I'm after the spray boom for one side of a crop-spraying drone. It holds two nozzles out beside the craft and comes off without tools for transport.

All distances are along the boom from the rail that carries it. The craft has a socket with a 16.1 mm bore, open at 95 mm. A locking knob sticks into that bore and ends at 26.5 mm. The socket has a 5.3 mm hole in its upper wall at 78 mm, for a bought 5 mm spring button that sits inside the boom and also sets the nozzles' aim. Nozzle clamps for 16 mm round stock, 14 mm wide, are centred at 180 and 700 mm. The nozzles weigh about 50 g each with their clamps, and a filled hose about 30 g.

Landings reach 3 g, and the boom sometimes catches on crops. Keep it light. Spray wets it daily. 800 a year.

Socket and clamps call for 16 mm round, and lightness for a tube. I take 16 x 1 mm 7075-T6, about 90 g. Its yield is nearly twice that of 6061, so the tube itself takes a harder knock before it stays bent. It also corrodes more readily than 6061, and spray wets it daily, so the tube is anodised after it is sawn and drilled.

It runs from 30 to 715 mm, so it is sawn to 685 mm. The inner end clears the locking knob by 3.5 mm, and 65 mm of tube sits in the socket. The outer end passes the last clamp by 8 mm.

At the socket's mouth, tube, nozzles and hose make about 2 N·m at 3 g. With a section modulus of 166 mm³ that is 12 MPa.

The only hole is 5.3 mm, in the upper wall, 48 mm from the inner end. It lets the spring button through, and it lies inside the socket, where the tube is supported. Drilling just one wall leaves the lower side whole.

The model, in CadQuery:

```python
"""Boom. X = 0 is its inner end, 30 mm out from the rail; Z points up."""

import cadquery as cq

BOOM_D = 16
BOOM_WALL = 1
BOOM_REACH = 715
BOOM_START = 30
BUTTON_AT = 78
BUTTON_D = 5

BOOM_PEGS = [(BUTTON_AT - BOOM_START, BUTTON_D + 0.3)]
d = BOOM_D
wall = BOOM_WALL
length = BOOM_REACH - BOOM_START
pegs = BOOM_PEGS

result = cq.Workplane("YZ").circle(d / 2).circle(d / 2 - wall).extrude(length)
for x, size in pegs:
    result = result.cut(cq.Workplane("XY").center(x, 0).circle(size / 2).extrude(d))
```
